The moving frame of a forklift mast has two upright rails that must stay parallel, and three ties join them at different heights, 360 a year in all. The ties are fixed to the rails' flat rear flanges, which run from 189 to 243 mm either side of the middle; the fixed mast's crossbars pass 12.7 mm behind those faces, and a bar of the fork carriage passes 4.8 mm in front of them. The uppermost tie also carries two M8 stop screws, which catch that carriage bar before the carriage can leave the rails.

There are only 12.7 mm between the flanges' rear faces and the fixed mast, so the tie has to be a flat plate laid on the flanges. At 9.53 mm it leaves 3.2 mm to the crossbars that pass behind. Nothing of it stands forward of the flange faces, where the carriage's bar runs by.

It is 470 mm long. That laps each flange by 46 mm and stops 8 mm short of its outer edge, which leaves a ledge for a fillet weld. A height of 110 mm gives long welds, and they are what keeps the frame from racking.

Only the top tie needs the stop screws, but I tap two M8 holes, 60 mm either side of the middle, in all of them. With one piece for three places, the welder can't fit the wrong one. It is laser-cut from S355, which welds to the rails without special care.

The part in CadQuery (millimetres):

```python
"""Inner crossbar. One piece for all three heights; two screw heads on the top one keep the carriage from leaving the rails"""

import cadquery as cq

T10 = 9.53
SIDES = (-1, 1)
OUTER_Y = 300
RAIL_STEP = 57
INNER_Y = OUTER_Y - RAIL_STEP
CATCH_Y = 60
INNER_BAR_HALF = INNER_Y - 8

CATCHES = [(s * CATCH_Y, 0) for s in SIDES]

result = (
    cq.Workplane("XY")
    .box(2 * INNER_BAR_HALF, 110, T10, centered=(True, True, False))
    .edges("|Z")
    .fillet(5)
    .faces(">Z")
    .workplane(origin=(0, 0, T10))
    .pushPoints(CATCHES)
    .hole(8)
)
```
